Six M12 grade 12.9 cap screws clamp a cast aluminium robot arm to its shoulder reducer, and friction in that joint must carry 1,500 N m. This part spreads the load of the heads, which are 18 mm across, over the aluminium. It lies in a flat-floored recess: a 65 mm radius about the shoulder axis, running into a 21 mm radius centred 108 mm above it. The floor stands upright when the part is fitted, and the arm is hollow round it, so the recess has a wall only at its mouth. From the axis, forwards and up, the screws are at x = ±45 and z = −28, 0 and 28. An M10 grease plug on the axis must stay within reach. A 6.6 mm drain through the floor, in a dimple 16 mm across at (0, 116), must stay open. M5 threads in the floor, for a cable bracket at (−5, 70) and (9, 70) and an earth lead at (−12, 42), are used through the part. 300 a year.

Take 60 kN in each screw. Friction then holds 0.15 × 60 kN × 302 mm, the sum of the six screw radii, or 2.7 kN m against the 1.5 asked. Under a bare head, though, 60 kN acts on 111 mm², about 540 MPa, and cast aluminium would creep and let the screws go slack.

A 3 mm plate of S355 spreads that load at 45° to a ring 24 mm across. The pressure on the arm falls to about 195 MPa. That is still close to the yield of heat-treated cast aluminium, so the screws' grip has to be tested over time. One plate under all six screws also cannot turn or get lost as loose washers can.

It is laser-cut to the recess's own shape with 1 mm of room all round, so it passes the mouth. Nothing holds it on the upright floor, so a hand must, until the first two screws are in. It has 13.5 mm holes for the M12 screws, a 12 mm hole over the grease plug and three 5.5 mm holes for bracket and earth lead. The plate reaches up to 128 mm, and without one more hole it would shut the arm's drain. That hole, 12 mm across at (0, 116), clears the 6.6 mm drain all round and leaves 6 mm of steel to the edge.

The part in build123d (millimetres):

```python
"""Shoulder plate. It lies on the recess's floor, z = 0, with the shoulder axis at x = y = 0; y runs up the arm, and is the brief's z."""

import math
from typing import NamedTuple
from build123d import *

CLEARANCE = {3: 3.4, 4: 4.5, 5: 5.5, 6: 6.6, 8: 9, 10: 11, 12: 13.5, 16: 18}
PITCH = {3: 0.5, 4: 0.7, 5: 0.8, 6: 1, 8: 1.25, 10: 1.5, 12: 1.75, 16: 2}


def polar(r, angle, about=(0, 0)):
    return (about[0] + r * math.cos(math.radians(angle)), about[1] + r * math.sin(math.radians(angle)))


def circle_of(count, d, start=0):
    return tuple(polar(d / 2, start + 360 * k / count) for k in range(count))


def up(z, x=0, y=0):
    return Plane((x, y, z), x_dir=(1, 0, 0), z_dir=(0, 0, 1))


def flat_face(edges):
    face = Face(Wire(edges))
    return face if face.normal_at().Z > 0 else -face


def disc(d, x=0, y=0):
    return Face(Wire.make_circle(d / 2, up(0, x, y)))


def band(*wheels):
    """The face inside a band that runs anticlockwise round circles (x, y, r); a circle with r below 0 presses it in."""
    sides = []
    for (x, y, r), (u, v, s) in zip(wheels, [*wheels[1:], wheels[0]]):
        sides.append(math.degrees(math.atan2(v - y, u - x) - math.acos(max(-1, min(1, (r - s) / math.hypot(u - x, v - y))))))
    edges = []
    for k, (x, y, r) in enumerate(wheels):
        sweep = (sides[k] - sides[k - 1]) % 360 - 360 * (r < 0)
        edges.append(Edge.make_three_point_arc(*(polar(r, sides[k - 1] + f * sweep, (x, y)) for f in (0, 0.5, 1))))
        u, v, s = wheels[(k + 1) % len(wheels)]
        a, b = polar(r, sides[k], (x, y)), polar(s, sides[k], (u, v))
        edges += [Edge.make_line(a, b)] if math.dist(a, b) > 1e-3 else []
    return flat_face(edges)


def prism(profile, z0, z1, plane=Plane.XY, mode=Mode.ADD):
    profiles = profile if isinstance(profile, list) else [profile]
    extrude([plane.offset(z0) * f for f in profiles], z1 - z0, dir=plane.z_dir, mode=mode)


class Holes(NamedTuple):
    """Drilled, tapped or reamed holes into the plane; sunk is a counterbore's diameter and depth."""
    name: str
    plane: Plane
    points: list
    d: float
    depth: float
    kind: str = "drill"
    through: bool = False
    sunk: tuple = ()
    pitch: float = 0


def tapped(name, plane, points, size, depth, through=False, pitch=0):
    return Holes(name, plane, points, size, depth, "tap", through, (), pitch or PITCH[size])


class Reducer(NamedTuple):
    name: str
    ratio: float
    output: float
    pilot: tuple  # diameters at the output's side and at the input's side
    flange: float
    stages: tuple  # depths at which the case starts, the flange starts, the flange ends, the case ends
    case_screws: tuple  # count, circle, size
    output_screws: tuple
    output_screw: int
    bore: float
    grams: int
    dowel: tuple = ()

    @property
    def case_points(self):
        return circle_of(self.case_screws[0], self.case_screws[1], 180 / self.case_screws[0])

    @property
    def output_holes(self):
        return tapped("output screws", up(0), self.output_screws, self.output_screw, 1.9 * self.output_screw)

    def seat(self, plane, stage):
        return plane.offset(-self.stages[stage])


J2_GEAR = Reducer("cycloidal reducer size 60N, 121:1, 600 Nm", 121, 136, (154, 154), 183, (6, 24, 48, 63.5), (16, 168, 8),
                  tuple((x, z) for x in (-45, 45) for z in (-28, 0, 28)), 12, 36, 8900, (0, -48))


def plate(profile, thickness, *cut_outs):
    """A flat piece on z = 0."""
    with BuildPart() as p:
        prism(profile, 0, thickness)
        prism(list(cut_outs), 0, thickness, mode=Mode.SUBTRACT)
    return p.part


def screw_holes(points, size):
    return [disc(CLEARANCE[size], x, y) for x, y in points]


RECESS_PLATE_T = 3
SHOULDER_RECESS = (65, 108, 21)
BRACKET_PLACES, BRACKET_SCREWS = (Pos(0, 70), Pos(0, -46) * Rot(0, 0, 180)), [(-5, 0), (9, 0)]
BRACKET_HOLES = [[tuple((place * Pos(*at)).position)[:2] for at in BRACKET_SCREWS] for place in BRACKET_PLACES]
ARM_BOND = (-12, 42)  # the screw of the arm's earth lead
SHOULDER_DRAIN = (0, 116)  # the arm's drain, which the plate leaves open


def recess_profile(recess, inset=0):
    r, tip, tip_r = recess
    return band((0, 0, r - inset), (0, tip, tip_r - inset))


def make_recess_plate(g, recess, drain, *small_screws):
    return plate(recess_profile(recess, 1), RECESS_PLATE_T, disc(12), disc(12, *drain), *screw_holes(g.output_screws, g.output_screw),
                 *screw_holes(small_screws, 5))


result = make_recess_plate(J2_GEAR, SHOULDER_RECESS, SHOULDER_DRAIN, *BRACKET_HOLES[0], ARM_BOND)
```
